- Joins a scissor arm to the frame of a lifting table, as the axis of one of its four hinges.
- Measured from the arm's inner face, the arm's two 3 mm walls lie at 0 to 3 and 27 to 30 mm, each with a 16.2 mm hole drilled before welding.
- Between them, at 5 to 25 mm, sits a block with a plain bush of 16 mm bore.
- The arm swings between 13° and 56°, some ten times a shift.
- Worst load: 7.5 kN across the axis, with the table down and the relief valve open (half of 14.0 kN horizontal and 5.5 kN vertical).
- It goes in from the table's middle after the frames are painted. It must not work its way out, nor squeeze the arm's walls together.
- Grinding dust, workshop air.
- Yearly need: 4,000.

Bending sizes this pin. The walls hold it 27 mm apart and the bush loads it over 20 mm, so the moment is 3,750 × (13.5 - 5) = 31,900 Nmm. On a 15.95 mm shank that is 80 MPa, which C45 bears without heat treatment.

The shank has 0.05 mm of play in the bush, where it turns, and 0.25 mm in the arm's holes. These are drilled before welding and may end up slightly out of line.

A 21 mm head, 3 mm thick, stops the pin on the inner side. On the outer side, a 12 mm groove takes a standard snap-on clip. The groove starts 30.5 mm from the head, so the 30 mm arm keeps 0.5 mm of end play and isn't squeezed. It also lies outside the arm's walls, where no bending reaches it.

The pin is turned in one piece with its head. A 0.5 mm chamfer helps it into the holes, and zinc plating keeps rust off.

CAD program (OpenSCAD, mm):

```openscad
// Hinge pin. A headed pin with a groove for its clip.

$fn = 96;

TUBE_W = 30;
PIN_D = 16;
PLAY = 0.05;
END_PLAY = 0.5;
PIN_HEAD = [21, 3];  // diameter, height
PIN_TIP = 4;
CLIP = [12, 23, 1.3];  // DIN 6799: groove, outside, thickness
CHAMFER = 0.5;

grip = TUBE_W;

d = PIN_D - PLAY;
end = grip + END_PLAY + PIN_TIP;
groove_z = grip + END_PLAY;
groove_w = CLIP[2] + 0.05;

rotate_extrude()
    polygon([
        // head
        [0, -PIN_HEAD[1]],
        [PIN_HEAD[0] / 2, -PIN_HEAD[1]],
        [PIN_HEAD[0] / 2, 0],
        [d / 2, 0],
        // groove
        [d / 2, groove_z],
        [CLIP[0] / 2, groove_z],
        [CLIP[0] / 2, groove_z + groove_w],
        [d / 2, groove_z + groove_w],
        // chamfered tip
        [d / 2, end - CHAMFER],
        [d / 2 - CHAMFER, end],
        [0, end]
    ]);
```
